This is the body of a robot vacuum's brush roller, which turns at about 1,170 rpm and takes a peak torque of 0.2 N m from one end. Measured from the middle of its axis, two ABS end pieces close it at 69.2 mm to each side, each with a spigot 8 mm long that tapers from 15.94 mm across at its root, where it has a 1 mm fillet, to 15.79 mm at its tip, and four ABS segments that hold the blades and bristles are cemented round it on a radius of 10.5 mm over its full length. It must run true and light in dust and damp, and 150,000 are made a year.

Outside, the neighbours leave no choice: a plain cylinder, 21 mm across and 138.4 long. The question is how to make it hollow. A solid bar of this size would sink and warp as it cooled, and a single through core would need draft over the whole length.

I mould it in ABS, which cements well to the ends and segments, with two cores that meet at a 2 mm web in the middle. Each core draws over only 68 mm. With 0.55 degrees of draft, the bore grows from 14.7 mm at the web to 16 mm near the mouth, where the spigot fits. The last millimetre flares to 18 mm, to clear the fillet.

The wall is 3.15 mm at the web and 2.5 near the ends. Torque hardly matters, even in the flare, where 1.5 mm remain: 200 / (2 x π x 9.75² x 1.5) = 0.22 MPa. Even walls and straightness set the thickness.

The part in CadQuery (millimetres):

```python
"""Roller core."""

import cadquery as cq

CORNER_R = 1
CORE_R = 10.5
CORE_Y = 69.2

core = cq.Workplane("XZ").circle(CORE_R).extrude(CORE_Y, both=True)

# the bores toward -y and +y
bore = (
    cq.Workplane("XY")
    .polyline([
        (0, 1),
        (7.35, 1),
        (8, CORE_Y - CORNER_R),
        (8 + CORNER_R, CORE_Y),
        (0, CORE_Y),
    ])
    .close()
    .revolve(360, (0, 0, 0), (0, 1, 0))
)

result = core.cut(bore).cut(bore.mirror("XZ"))
```
